This is the lower half of a hollow float. Three of them carry a pond skimmer, one on each corner of its tub; we need 36,000 a year.

Datum: the tub's vertical axis and its underside.
- The tub's corner is an arc of radius 130 about a line 21 from the axis, taken at height 138. It leans inward by 6.5° going down.
- A channel 48 wide, with its back wall 123 out, runs up that corner to a ledge 3.5 thick with its underside at 47. The ledge has two windows, 14.7 either side of the middle, 8.6 wide, from 130.2 to 135.1 out.
- On one of the three corners, the foot of an air pipe comes down through the middle of the ledge, 129 out, and ends 6 below it. It is 10 thick, and 10.9 across its barbs. An air hose 9 thick runs on from it down the channel. All three floats are alike, so each must leave both room.
- Another housing's rim closes the channel at height 0, after the float is on.
- The upper half joins at height 121. The outline there has a nose of radius 22 reaching 256 from the axis, and hollow sides of radius 810.

Still water stands at 128. Pushed right under, the whole float lifts with about 6 N. It must stay watertight for years.

The lift acts well outside the ledge, so it pushes the nose up and tries to swing the foot of the float away from the tub. I therefore run the shell down into a leg along the tub's corner. Two stirrups on it stand in the channel and press up against the ledge, which takes the lift. They are at least 15.8 mm apart, which leaves 2.4 mm on either side of the air pipe's barbs, and more beside the hose.

A stiff hook on each stirrup passes a window, whose outer edge keeps the leg in, and catches 0.4 mm over that edge. The window leaves 0.8 mm inside the hook, so it can move in to pass. The stirrups end 0.4 mm above the rim that later closes the channel, so the float can't drop out.

PP, injection moulded, 2.5 mm thick: light, and it welds well, while glue holds poorly on it. The seam lies under still water, so it is a hot-plate butt weld. The edge is moulded 0.8 mm high to be melted down, and a groove 0.5 mm deep takes the outer bead.

The part in CadQuery (millimetres):

```python
"""Float shell, drawn as welded. As moulded, it has a melt rib in place of the beads: set welded to False for the mould.

The tub's axis is z, and the float points to +y. The tub's underside is at z = 205, so each z here is 205 more than the brief's height.
"""

import math
import cadquery as cq

DRAFT = 0.6                     # ribs and bores
PLAY = 0.2                      # between moulded pieces
RIM = 343
SEAM = 326                      # float cap on float shell
SPLIT = 205                     # the tub's underside, on the other housing's rim
SIDE_MID, SIDE_R, SIDE_LEAN = 114, 810, 8
CORNER_Y, CORNER_R, CORNER_LEAN = 21, 130, 6.5
WALL = 3.5
LEDGE = 252                     # underside of the ledge over each float channel
FLOAT_WALL, FLOAT_GAP = 2.5, 0.2
TIP_R, TOE_R = 22, 8            # nose at the seam, and where its taper would end at the foot of the leg
ROOT_LAND = 1
BELLY_EDGE_R = 4
BELLY = [(145, 195), (161, 236), (174, 266), (186, 287), (202, 301), (226, 307), (262, 310)]     # underside: (y, z) on the float's middle
SEAM_GROOVE, SEAM_GROOVE_H = 0.5, 0.8       # in each half; the weld's outer bead half fills it
MELT, BEAD_W, BEAD_H = 0.8, 1.2, 1.2        # hot-plate butt weld: what each half is moulded higher by, and the beads that this becomes
HOOK_X, HOOK_Y, HOOK_W, HOOK_T, HOOK_H, HOOK_LEAN, HOOK_BARB = 14.7, 134.4, 8.4, 3.4, WALL + 1.6, 10.5, 0.5
STIRRUP_Z, STIRRUP_T = SPLIT + 2 * PLAY, 2.3        # the other housing's rim lies under the stirrups, and locks the floats


def tan(degrees):
    return math.tan(math.radians(degrees))


SIDE_CENTRE = cq.Vector((SIDE_MID + SIDE_R) * math.cos(math.radians(30)), (SIDE_MID + SIDE_R) * math.sin(math.radians(30)))


def chine(side_r, corner_r):
    """Where the rear corner's arc meets the arc of the side on its right."""
    middle = cq.Vector(0, CORNER_Y)
    way = SIDE_CENTRE - middle
    foot = (corner_r**2 - side_r**2 + way.Length**2) / (2 * way.Length)
    rise = math.sqrt(corner_r**2 - foot**2)
    way = way.normalized()
    return way.x * foot - way.y * rise, CORNER_Y + way.y * foot + way.x * rise


def hook_back(z):
    """The outer face of a float's hooks, which lean with its leg."""
    return HOOK_Y + (z - LEDGE) * tan(HOOK_LEAN)


def float_plan(z, side, tip_r, root):
    """A float's outline: its sides that far inside the rim's arcs, its hollow root that far outside the corner's."""
    side_r, root_r = SIDE_R + side, CORNER_R + root
    x = chine(side_r, root_r)[0] - ROOT_LAND
    root_y = CORNER_Y + math.sqrt(root_r**2 - x**2)
    side_y = SIDE_CENTRE.y - math.sqrt(side_r**2 - (SIDE_CENTRE.x - x) ** 2)
    nose = cq.Vector(0, SIDE_CENTRE.y - math.sqrt((side_r + tip_r) ** 2 - SIDE_CENTRE.x**2))
    touch = nose + (SIDE_CENTRE - nose).normalized() * tip_r
    return (
        cq.Workplane("XY", origin=(0, 0, z))
        .moveTo(-x, root_y)
        .threePointArc((0, CORNER_Y + root_r), (x, root_y))
        .lineTo(x, side_y)
        .radiusArc((touch.x, touch.y), side_r)
        .threePointArc((0, nose.y + tip_r), (-touch.x, touch.y))
        .radiusArc((-x, side_y), side_r)
        .close()
    )


def seam_plan(inset, z=SEAM):
    return float_plan(z, inset, TIP_R - inset, FLOAT_GAP + inset)


def weld_beads(way):
    """One half's share of the weld, up or down from the seam: a bead in its groove and a larger one inside."""
    return (
        seam_plan(SEAM_GROOVE / 2).extrude(way * SEAM_GROOVE_H)
        .union(seam_plan(FLOAT_WALL / 2).extrude(way * BEAD_H))
        .cut(seam_plan(FLOAT_WALL + BEAD_W).extrude(way * BEAD_H))
    )


def shell_plan(z, inset):
    down = (SEAM - z) / (SEAM - SPLIT)
    return float_plan(z, inset + (SEAM - z) * tan(SIDE_LEAN), TIP_R + down * (TOE_R - TIP_R) - inset, FLOAT_GAP + inset - down * (RIM - SPLIT) * tan(CORNER_LEAN))


def shell_form(inset, top):
    """The float's lower shell, solid, that far inside its skin: it sweeps down into a leg that lies against the tub's corner."""
    skin = cq.Edge.makeSpline([cq.Vector(*point) for point in BELLY])
    line = []
    for k in range(17):
        point, way = skin.positionAt(k / 16), skin.tangentAt(k / 16)
        line.append((point.x - way.y * inset, point.y + way.x * inset))
    belly = (
        cq.Workplane("YZ")
        .spline(line)
        .lineTo(line[-1][0], RIM)
        .lineTo(100, RIM)
        .lineTo(100, line[0][1])
        .close()
        .revolve(90, (CORNER_Y, 0), (CORNER_Y, 1))
        .rotate((0, CORNER_Y, 0), (0, CORNER_Y, 1), -45)
    )
    form = cq.Solid.makeLoft([shell_plan(SPLIT + inset, inset).val(), shell_plan(top, inset).val()], True)
    return (
        cq.Workplane(obj=form)
        .intersect(belly)
        .faces("%REVOLUTION")
        .edges()
        .filter(lambda e: e.Center().z > SPLIT + 10)
        .fillet(BELLY_EDGE_R - inset)
    )


def behind_hook(x):
    """The shaft between a hook's bar and the float's root."""
    ends = []
    for z, wide in ((SPLIT - 1, HOOK_W + 2 * (LEDGE - SPLIT) * tan(DRAFT)), (LEDGE + HOOK_H, HOOK_W)):
        ends.append(cq.Workplane("XY", origin=(x, hook_back(z) + 10, z)).rect(wide, 20).val())
    return cq.Workplane(obj=cq.Solid.makeLoft(ends, True))


welded = True

shell = shell_form(0, SEAM - SEAM_GROOVE_H).union(
    seam_plan(SEAM_GROOVE, SEAM - SEAM_GROOVE_H).extrude(SEAM_GROOVE_H + (0 if welded else MELT))
)

# two stirrups stand in the tub's channel; each has a stiff hook that clicks up through the ledge
for x in (-HOOK_X, HOOK_X):
    ends = []
    for z, bar in ((STIRRUP_Z, STIRRUP_T), (LEDGE, HOOK_T)):
        y, half = hook_back(z) - bar, HOOK_W / 2 + STIRRUP_T
        outline = [(x - half, y), (x + half, y), (x + half + 0.3, y + 16), (x - half - 0.3, y + 16)]
        ends.append(cq.Workplane("XY", origin=(0, 0, z)).polyline(outline).close().val())
    stirrup = cq.Workplane(obj=cq.Solid.makeLoft(ends, True)).cut(behind_hook(x))
    z, top = LEDGE + WALL + PLAY, LEDGE + HOOK_H
    hook = [(HOOK_Y - HOOK_T, LEDGE), (HOOK_Y, LEDGE), (hook_back(z), z), (hook_back(z) + HOOK_BARB, z), (hook_back(top) + HOOK_BARB, top), (hook_back(top) - HOOK_T + 0.4, top)]
    stirrup = stirrup.union(
        cq.Workplane("YZ", origin=(x, 0, 0)).polyline(hook).close().extrude(HOOK_W / 2 - 0.1, both=True)
    )
    shell = shell.union(stirrup)

shell = shell.cut(shell_form(FLOAT_WALL, SEAM + MELT + 1))
if welded:
    shell = shell.union(weld_beads(-1))

result = shell
```
